Design the forearm of a palletizing robot. Datum: elbow axis, middle plane; x to the tail, y up, z to the near side; mm.

- Elbow: straddles an arm head 114 wide, radius 60. Bearings 40 × 68 × 19 lie at |z| 74 to 93; their caps seat at |z| 130, six M5 on 84.
- Tail: pivot 300 from the elbow, 9.5° above x. The link's end is 36 wide, radius 33. Bearings 25 × 47 × 15 lie at |z| 28 to 43; caps seat at |z| 52, four M4 on 59.
- Wrist: pin 25 at x −1,090, clamped at |z| 54.
- Near side: five lines arrive from below the elbow; four leave at (−190, 122) through a 48 grommet. Clips take M5 screws at (−190, 82), (−190, 162), (−835, 38) and (−835, 68).

The wrist hangs on with 844 N at rest; the link pulls with up to 36 kN. Each year we need 200.

The forearm is a lever: a light load far out, and a large force on the short tail. I make it a box that tapers toward the wrist, sand-cast in A356 round cores. The front has 8 mm top and bottom walls.

The material goes to the rear. The tail flares into an end wall of 30 mm, and that into side walls of 16 mm. A 16 mm floor arches over the arm's head with 6 mm of room and ties the two elbow cheeks together. The cheeks stand 120 mm apart, 3 mm clear of the head on each side. The elbow bearings sit in conical bosses, largely in the plane of these cheeks.

Elbow and tail seats are bored from both sides. To keep them in line, the far side has spot faces with 8 mm reamed holes, cut with its seats; the casting is pinned on these for the near side.

The lines run inside, past a clamp pad, to the port. An M12 thread on top takes a lifting eye.

The part in CadQuery (millimetres):

```python
"""Forearm."""

import math
import cadquery as cq


def polar(radius, angle, centre=(0, 0)):
    return (centre[0] + radius * math.cos(math.radians(angle)), centre[1] + radius * math.sin(math.radians(angle)))


def bolt_circle(diameter, count, start=0, centre=(0, 0)):
    return [polar(diameter / 2, start + k * 360 / count, centre) for k in range(count)]


PITCH = {3: 0.5, 4: 0.7, 5: 0.8, 6: 1, 8: 1.25, 10: 1.5, 12: 1.75, 16: 2}
DRAFT = 1.5
PLATE_BREAK = 0.5
DATUM_FACE, DATUM_HOLE = (16, 2), (8, 10)  # diameter and depth: on these spot faces and reamed holes it is pinned once it is turned over
FOREARM = 1090
CRANK, TAIL_BEND = 300, 9.5
PIN_D = 25
BEARING_D = 47
BEARING_W = 15
SEAL_W = 7
CAP_SPIGOT = 9
CAP_SCREWS = bolt_circle(59, 4, 45)
FORK_GAP = 3
FORK_LUG = CAP_SPIGOT + BEARING_W + SEAL_W
LINK_HALF, TIP_HALF = 18, 54
TAIL_HALF = LINK_HALF + FORK_GAP + FORK_LUG
ELBOW_BORE = 68
HEAD_HALF = 57
ELBOW_HALF = 130
ELBOW_SCREWS = bolt_circle(84, 6)


def above(z):
    """A face at that height which looks up."""
    return cq.Plane((0, 0, z), (1, 0, 0), (0, 0, 1))


def below(z):
    """A face at that height which looks down; its y runs against the piece's."""
    return cq.Plane((0, 0, z), (1, 0, 0), (0, 0, -1))


def facing(way, x, y):
    """A face of a link that looks up (1) or down (-1) in the link's side view, with its origin on the middle plane."""
    return cq.Plane((x, y, 0), (1, 0, 0), (0, way, 0))


def flipped(points):
    return [(x, -y) for x, y in points]


def around(centre, points):
    return [(centre[0] + x, centre[1] + y) for x, y in points]


def belt(circles):
    """The outline that a belt takes round circles (x, y, radius), counter-clockwise; a negative radius is a hollow corner."""
    runs = []
    for (x0, y0, r0), (x1, y1, r1) in zip(circles, circles[1:] + circles[:1]):
        normal = math.degrees(math.atan2(y1 - y0, x1 - x0) - math.acos((r0 - r1) / math.hypot(x1 - x0, y1 - y0)))
        runs.append((polar(r0, normal, (x0, y0)), polar(r1, normal, (x1, y1))))
    outline = cq.Workplane("XY").moveTo(*runs[0][0])
    for (_, end), (following, _) in zip(runs, runs[1:] + runs[:1]):
        outline = outline.lineTo(*end)
        if math.dist(end, following) > 1e-6:
            outline = outline.tangentArcPoint(following, relative=False)
    return cq.Sketch().face(outline.close().val())


def disc(centre, radius):
    return cq.Sketch().push([centre]).circle(radius)


def slab(outline, high, low=0, edge=0):
    """A cast plate between two heights and its mirror image below the parting, with draft away from the parting and the outer edges rounded."""
    plate = cq.Workplane(above(low)).placeSketch(outline).extrude(high - low, taper=DRAFT)
    if edge:
        plate = plate.faces(">Z").edges().fillet(edge)
    return plate.mirror("XY", union=True)


def turned(profile, at=(0, 0)):
    """Revolves a profile of (radius, z) about an upright axis."""
    return cq.Workplane("XZ").polyline(profile).close().revolve(360, (0, 0, 0), (0, 1, 0)).translate((*at, 0))


def carve(body, face, points, profile):
    """Cuts a revolved profile out of a face, at each of the points."""
    tool = turned(profile).val()
    return body.cut(cq.Workplane(face).pushPoints(points).eachpoint(lambda loc: tool.moved(loc), True))


def sink(body, face, points, profile):
    """Holes of one profile (radius, depth) in a face."""
    return carve(body, face, points, [(0, 0), *[(r, -depth) for r, depth in profile], (0, -profile[-1][1])])


def drill(body, face, points, diameter, depth, lead=0):
    return sink(body, face, points, [(diameter / 2 + lead, 0)] * bool(lead) + [(diameter / 2, lead), (diameter / 2, depth)])


def tap_drill(size):
    return round(size - PITCH[size] + 0.001, 1)


def tap(body, face, points, size, depth):
    """Blind threads; the core hole runs on for three pitches."""
    return sink(body, face, points, [(size / 2, 0), (size / 2, depth), (tap_drill(size) / 2, depth), (tap_drill(size) / 2, depth + 3 * PITCH[size])])


def drafted_radius(radius, height):
    """Of a cast boss, that far from its parting."""
    return radius - abs(height) * math.tan(math.radians(DRAFT))


def break_rim(body, face, centre, radius):
    """Chamfers the rim of a faced boss."""
    return carve(body, face, [centre], [(radius - PLATE_BREAK - 0.2, 0.2), (radius + 0.2, -PLATE_BREAK - 0.2), (radius + 0.2, 0.2)])


def bearing_seat(body, face, centre, depth):
    """The bore for a bearing 32005 in a fork, with the threads for its cap."""
    body = drill(body, face, [centre], BEARING_D, depth, lead=0.5)
    return tap(body, face, around(centre, CAP_SCREWS), 4, 10)


HEAD_R = 60
PAD_W = 20
LINE_SCREWS, BOND_SCREWS = [(0, 25), (0, -25)], [(0, -44), (0, 44)]
FOREARM_ROWS = [(150, 38, 174, 85), (-5, 36, 210, 85), (-160, 42, 219, 85), (-315, 46, 210, 81), (-470, 40, 184, 74), (-625, 26, 148, 66), (-780, 6, 111, 60), (-935, -18, 76, 55), (-FOREARM, -41, 42, 50)]
FOREARM_WALL, CROWN, TIP_R, FORK_HALF = 8, 9, 44, HEAD_HALF + FORK_GAP
TAIL, TAIL_BOSS_R = polar(CRANK, TAIL_BEND), 38
CABLE_PORT, PORT_D, HOOD_X, HOOD_SCREWS = (-190, 122), 48, 88, [(-190, 82), (-190, 162)]
STRAP_X, STRAP_SCREWS = 63, [(-835, 38), (-835, 68)]
CLIP_PADS, CLIP_DEPTH = [(HOOD_SCREWS, HOOD_X), (STRAP_SCREWS, STRAP_X)], 18
FOREARM_DATUMS = [(a[0], (a[1] + b[1]) / 2) for (a, b), top in CLIP_PADS]  # in the far pads
CROWN_PAD = facing(-1, -100, 192)  # inside, for the lines' clamp and the earth screw
LIFTING_BOSS, LIFTING_BOSS_D, LIFTING_DEPTH = facing(1, -320, 219), 36, 20  # for an M12 eye, by which the forearm is slung
ELBOW_BOSS, ELBOW_BLEND = [(70, 0), (68, 83), (58, 88), (55, ELBOW_HALF)], 14
ELBOW_RIM, TAIL_RIM = ELBOW_BOSS[-1][0], drafted_radius(TAIL_BOSS_R, TAIL_HALF)
TAIL_SIDE, TAIL_FLARE = [(*TAIL, 46), (180, 186, -40), (125, 161, 8), (125, 56, 10)], [(135, 70, 0), (148, 70, 0), (184, TAIL_HALF + 37, -40), (360, TAIL_HALF - 3, 0)]
SADDLE_R, SADDLE_T, REAR_ROOM_HALF = HEAD_R + 6, 16, 69
REAR_ROOM = [(-150, 76, 20), (-76, 76, 20), (0, 0, -SADDLE_R - SADDLE_T), (85, 92, 35), (80, 135, 40), (-20, 138, 60), (-150, 184, 20)]
TAIL_POCKET, TAIL_POCKET_HALF = [(90, 94, 20), (158, 76, 20), (158, 106, 20), (90, 126, 20)], 22  # cores out the middle of the tail's root
FORK_ROOM = [(-150, -90, 20), (110, -90, 20), (120, 15, 10), (0, 0, SADDLE_R), (-28, 68, -7), (-25, 95, 10), (-160, 95, 10)]
FRONT_ROOM, FORK_END = [(-FOREARM + 40, 95, 0), (-520, 95, 0), (-120, 52, 15)], -165  # from above: the side walls thicken, and the slot in the floor ends round


def forearm_box(wall=0):
    """The box of the forearm, crowned on top and with draft below; with a wall, the room in it."""
    sections = []
    for x, low, high, half in FOREARM_ROWS:
        low, high, half = low + wall, high - wall, half - wall
        rise = half * math.tan(math.radians(DRAFT))
        section = (
            cq.Workplane("YZ", origin=(x, 0, 0))
            .moveTo(high - CROWN, half)
            .lineTo(low + rise, half)
            .lineTo(low, 0)
            .lineTo(low + rise, -half)
            .lineTo(high - CROWN, -half)
            .threePointArc((high, 0), (high - CROWN, half))
            .close()
            .val()
        )
        sections.append(section.fillet2D(12 - wall, [v for v in section.Vertices() if abs(v.Z) > 1]))
    return cq.Workplane(obj=cq.Solid.makeLoft(sections))


def trim_to_plan(body, half):
    """Keeps what lies inside an outline that is seen from above, and is the same on both sides."""
    plan = belt([(x, -z, r) for x, z, r in half] + half[::-1])
    return body.intersect(cq.Workplane(facing(1, 0, -100)).placeSketch(plan).extrude(400))


# the casting's skin
tail = trim_to_plan(slab(belt(TAIL_SIDE), 80), TAIL_FLARE)
tail = tail.edges().filter(lambda e: abs(abs(e.Center().z) - TAIL_FLARE[-1][1]) < 0.01 and abs(e.tangentAt(0.5).y) < 0.99).fillet(6)

flank = [*ELBOW_BOSS[1:], (0, ELBOW_HALF)]
boss = cq.Wire.makePolygon([cq.Vector(r, 0, z) for r, z in [*flipped(flank[::-1]), ELBOW_BOSS[0], *flank]], close=True)
boss = boss.fillet2D(ELBOW_BLEND, [v for v in boss.Vertices() if abs(v.X - ELBOW_BOSS[2][0]) < 0.01])

arm = (
    cq.Workplane("XZ")
    .add(boss)
    .toPending()
    .revolve(360, (0, 0, 0), (0, 1, 0))
    .union(forearm_box().faces(">X").edges().fillet(5))
    .union(slab(belt([(0, 0, 68), (75, 85, 35), (-85, 90, 35)]), 82, edge=6))
    .union(tail)
    .union(slab(disc(TAIL, TAIL_BOSS_R), TAIL_HALF))
    .union(slab(disc((-FOREARM, 0), TIP_R), TIP_HALF - 2, edge=8))
    .union(slab(disc((-FOREARM, 0), 24), TIP_HALF))
)
for screws, top in CLIP_PADS:
    arm = arm.union(slab(belt([(*p, 14) for p in screws]), top))
arm = arm.union(cq.Solid.makeCone(LIFTING_BOSS_D / 2 + 6, LIFTING_BOSS_D / 2, 15, LIFTING_BOSS.toWorldCoords((0, 0, -15)), LIFTING_BOSS.zDir))

# its cores
room = (
    trim_to_plan(forearm_box(FOREARM_WALL), FRONT_ROOM)
    .union(slab(belt(REAR_ROOM), REAR_ROOM_HALF, edge=16))
    .union(slab(belt(TAIL_POCKET), TAIL_POCKET_HALF, edge=14))
)
for screws, top in CLIP_PADS:
    room = room.cut(slab(belt([(*p, 12) for p in screws]), top + 4, low=top - CLIP_DEPTH))
room = (
    room.cut(cq.Workplane(CROWN_PAD).rect(PAD_W, 112).extrude(-22))
    .union(slab(belt(FORK_ROOM), FORK_HALF, edge=6))
    .union(cq.Workplane(facing(1, FORK_END, 20)).circle(FORK_HALF - 2).extrude(60))
    .union(slab(belt([(-960, -70, 12), (-890, -70, 12), (-890, 10, 12), (-960, 10, 12)]), 25, edge=8))
    .union(turned([(0, -170), (26, -170), (30, -135), (30, 135), (26, 170), (0, 170)]))
    .union(turned([(0, 50), (PORT_D / 2, 50), (PORT_D / 2, 92), (20, 125), (0, 125)], at=CABLE_PORT))
)
slot = slab(belt([(200, -30, 12), (380, -30, 12), (380, 150, 12), (255, 150, 12), (200, 60, 12)]), LINK_HALF + FORK_GAP, edge=8)
arm = arm.cut(room).cut(slot).cut(turned([(0, -80), (8, -80), (9, -55), (9, 55), (8, 80), (0, 80)], at=(-FOREARM, 0)))

# machining
for face in (above(ELBOW_HALF), below(-ELBOW_HALF)):
    arm = drill(arm, face, [(0, 0)], ELBOW_BORE, ELBOW_HALF - FORK_HALF + 1, lead=1)
    arm = tap(arm, face, ELBOW_SCREWS, 5, 13)
    arm = break_rim(arm, face, (0, 0), ELBOW_RIM)
for face, centre in ((above(TAIL_HALF), TAIL), (below(-TAIL_HALF), flipped([TAIL])[0])):
    arm = bearing_seat(arm, face, centre, FORK_LUG + 1)
    arm = break_rim(arm, face, centre, TAIL_RIM)
arm = drill(arm, above(TIP_HALF), [(-FOREARM, 0)], PIN_D, 2 * TIP_HALF, lead=0.5)
for (screws, top), datum in zip(CLIP_PADS, FOREARM_DATUMS):
    arm = drill(arm, above(top), screws, 5, CLIP_DEPTH + 1)
    arm = drill(arm, below(-top), flipped(screws), 5, CLIP_DEPTH + 1)
    arm = drill(arm, below(-top), flipped([datum]), *DATUM_FACE)
    arm = drill(arm, below(DATUM_FACE[1] - top), flipped([datum]), *DATUM_HOLE)
arm = tap(arm, CROWN_PAD, LINE_SCREWS, 5, 12)
arm = tap(arm, CROWN_PAD, BOND_SCREWS[:1], 6, 12)
arm = drill(arm, LIFTING_BOSS, [(0, 0)], 12, LIFTING_DEPTH)

result = arm
```
